Across each end of a lifting robot's frame lies a base for one bevel gearbox and two ball-screw seats. Datum: x from the robot's middle, y from the screw axis, positive toward the robot's centre.

1. It is welded onto two uprights, x ±136 to ±140, and onto cross plates 4 mm thick at y 0 outside them.
2. Gearbox: base 60 x 92 mm, four M6 screws at x ±21, y ±38.
3. Screw seats: x 147 to 194 on both sides, y ±33, M6 screws at x 155 and 184, y ±26. Each brings down 1.3 kN at x 168.
4. Gearbox and seats have their shafts 30 mm above their bases and must line up after welding.
5. Four guide bars, 8 mm wide, are welded on at y ±38.3, x 48 to 136 each side.
6. A sensor bracket needs two M4 screws at x 77 and 105, y 82.
7. A cable bundle runs along y -51 and must be tied.
8. Quantity: 600 a year.

Alignment after welding decides this part. Welding pulls a plate out of flat, so the bed is laser-cut from 8 mm S235 and welded in. Only then are three pads milled 1 mm deep in one set-up. They lie under the gearbox, x ±32, and under the seats, from x 145 to each end. The M6 holes are tapped at the same stage and keep 7 mm of thread.

The plate is 400 x 96 mm. That carries the 92 mm gearbox feet and ends 6 mm beyond the screw seats. The seat loads stand over the cross plates, so they pass straight down instead of bending an overhang.

A 48 mm wide ear reaches out to y 92 for the sensor bracket. Three 9 mm holes near the opposite edge take the cable ties.

The model, in build123d:

```python
"""Lift bed."""

import math
from functools import cache
from build123d import *

SIGNS = [(1, -1), (-1, -1), (-1, 1), (1, 1)]
BED_TIES = (39, -39, -150)
BED_T = 8
BED_L = 400
BED_W = 96
SKIM = 1
BED_PADS = [(-210, -145), (-32, 32), (145, 210)]
STROKE = 60
SEAT_X = 168
LINK = 110
RISE = 38
RUN, RUN_RAISED = (math.sqrt(LINK ** 2 - h ** 2) for h in (RISE, RISE + STROKE))
NUT_X, NUT_TRAVEL = SEAT_X - RUN, RUN - RUN_RAISED
SEAT_BOLTS = [(x, y) for x in (155, 184) for y in (-26, 26)]
BEVEL_FEET = (21, 38)
LIMIT_Y = 64
LIMIT_BOLTS = 14
LIMIT_X = round(NUT_X + NUT_TRAVEL / 2)
CUT = Mode.SUBTRACT


def both(v):
    return -v, v


def four(x, y):
    return [(sx * x, sy * y) for sx, sy in SIGNS]


def block(x, y, z, mode=Mode.ADD):
    with Locations((sum(x) / 2, sum(y) / 2, sum(z) / 2)):
        Box(x[1] - x[0], y[1] - y[0], z[1] - z[0], mode=mode)


def holes(d, places):
    with Locations(*places):
        Circle(d / 2, mode=CUT)


@cache
def bed_plate():
    with BuildPart() as p:
        with BuildSketch() as s:
            Rectangle(BED_L, BED_W)
            with Locations((LIMIT_X, 0)):
                Rectangle(2 * LIMIT_BOLTS + 20, LIMIT_Y + 28, align=(Align.CENTER, Align.MIN))
            fillet(s.vertices(), 5)
            holes(6, four(*BEVEL_FEET) + [(s * x, y) for x, y in SEAT_BOLTS for s in (1, -1)])
            holes(9, [(x, 10 - BED_W / 2) for x in BED_TIES])
            holes(4, [(LIMIT_X + x, LIMIT_Y + 18) for x in both(LIMIT_BOLTS)])
        extrude(amount=BED_T)
    return p.part


def with_pads(plate, t, pads):
    with BuildPart() as p:
        add(plate)
        for span in pads:
            block(span, both(BED_W), (t - SKIM, t), CUT)
    return p.part


@cache
def make_lift_bed():
    return with_pads(bed_plate(), BED_T, BED_PADS)


result = make_lift_bed()
```
